We need the top deck of a small quadcopter, on which the pilot straps a battery pack and a light camera.

1. It rests on four posts with M2 threads, at (-58, ±13.5) and (41.5, ±4.25) mm; x runs to the tail.
2. It carries 150 g, and 15 N in a hard landing.
3. It takes two straps up to 12 mm wide.
4. Two battery leads, 2.8 mm thick and side by side across the craft, rise through it at x = 32. Their plug, 10.2 x 5.2 mm, is already soldered on and must pass through too.
5. A 19 mm wide camera between the front posts stays open to the hand from above.
6. Round ducts, 91 mm across, stand at (-47, ±62.5) and (47, ±53.25) and limit its width.
7. It sheds no fibres when broken.

Yearly need: 500.

Four posts 99.5 mm apart lengthwise make this a flat beam. I cut it by laser from 1 mm aluminium 7075-T6.

The body is 30 mm wide between the ducts. The most stressed section is at the strap slots, where 25.4 mm of width remains: 15 N x 99.5 / 4 = 373 N mm over 4.2 mm3 gives 88 MPa, so 1 mm is enough. The tail narrows to pass between the rear ducts.

Each side has two slots of 14.5 x 2 mm, one for each strap. A slot of 11.5 x 5.8 mm, long way along the craft, lets the battery plug through and then holds both leads side by side. The nose is open between the front posts, with a round-ended mouth 20.6 mm wide over the camera. The long edges carry shallow scallops, 0.3 mm deep, and a 6 mm hole lies behind the mouth.

The laser leaves all edges sharp. Like that they could cut the straps and the insulation of the battery leads, which have only 0.2 mm of play in their slot, and short the battery. So I have the cut plate tumbled, in media small enough for the 2 mm slots, until every edge is rounded by about 0.2 mm. The model draws the edges square.

The model, in CadQuery:

```python
"""Deck."""

from math import sqrt, tan
import cadquery as cq

M2_CLEAR = 2.2
PLATE_T = 1
CORNER_R = 0.8
NOSE_POST, TAIL_POST = (-58, 13.5), (41.5, 4.25)
STRAP_SLOT, STRAP_XS, STRAP_Y = (14.5, 2), (-15.5, 10.5), 12.7
LEAD_SLOT, LEAD_SLOT_X = (11.5, 5.8), 32
DECK_HALF, DECK_HOLE_D, DECK_HOLE_X, DECK_MOUTH_R = 15, 6, -42.5, 10.3
SCALLOP_R, SCALLOP_DEEP, SCALLOP_PITCH, SCALLOPS, SCALLOP_X = 1.5, 0.3, 2.6, 15, -2


def rounded(corners):
    """A closed wire through corners (x, y, radius)."""
    points = [cq.Vector(x, y) for x, y, _ in corners]
    outline = cq.Workplane("XY")
    for k, (point, (_, _, radius)) in enumerate(zip(points, corners)):
        back, on = (points[k - 1] - point).normalized(), (points[(k + 1) % len(points)] - point).normalized()
        run = radius / tan(back.getAngle(on) / 2)
        start, end = point + back * run, point + on * run
        middle = point + (back + on).normalized() * (sqrt(run**2 + radius**2) - radius)
        outline = outline.lineTo(start.x, start.y) if k else outline.moveTo(start.x, start.y)
        outline = outline.threePointArc((middle.x, middle.y), (end.x, end.y))
    return outline.close().val()


def both_sides(half):
    """The corners of a half outline, and their mirror image about the centre line."""
    return half + [(x, -y, r) for x, y, r in reversed(half) if y]


def pair(point):
    return [(point[0], -point[1]), point]


tail, nose = TAIL_POST[0] + 2.8, NOSE_POST[0] - 3
half = [
    (tail, TAIL_POST[1] + 2.6, 2.6), (31, 8.9, 40), (20.5, DECK_HALF, 3), (-28, DECK_HALF, 3), (-32, 17.9, 0.8),
    (-34.3, 17.4, 0.5), (-34.3, 13.8, CORNER_R), (-39, 13.8, CORNER_R), (-39, 16.8, 0.5),
    (-46, 16.3, 0.5), (-46, 13.8, CORNER_R), (-50.8, 13.8, CORNER_R), (-50.8, 16.3, 0.5),
    (nose, NOSE_POST[1] + 3.2, 3), (nose, DECK_MOUTH_R, 2.8), (NOSE_POST[0] + DECK_MOUTH_R - 0.1, DECK_MOUTH_R, DECK_MOUTH_R - 0.1),
]
scallops = [
    place
    for k in range(SCALLOPS)
    for place in pair((SCALLOP_X + (k - (SCALLOPS - 1) / 2) * SCALLOP_PITCH, DECK_HALF + SCALLOP_R - SCALLOP_DEEP))
]
outline = cq.Sketch().face(rounded(both_sides(half))).push(scallops).circle(SCALLOP_R, mode="s").reset()
lead_slot = cq.Sketch().rect(*LEAD_SLOT).vertices().fillet(1).reset()

deck = (
    cq.Workplane("XY")
    .placeSketch(outline)
    .extrude(PLATE_T)  # drawn square: tumbling rounds every edge by about 0.2
    .pushPoints([place for x in STRAP_XS for place in pair((x, STRAP_Y))])
    .slot2D(*STRAP_SLOT)
    .cutThruAll()
    .pushPoints([(LEAD_SLOT_X, 0)])
    .placeSketch(lead_slot)
    .cutThruAll()
    .pushPoints([(DECK_HOLE_X, 0)])
    .circle(DECK_HOLE_D / 2)
    .cutThruAll()
    .pushPoints(pair(NOSE_POST) + pair(TAIL_POST))
    .circle(M2_CLEAR / 2)
    .cutThruAll()
)

result = deck
```
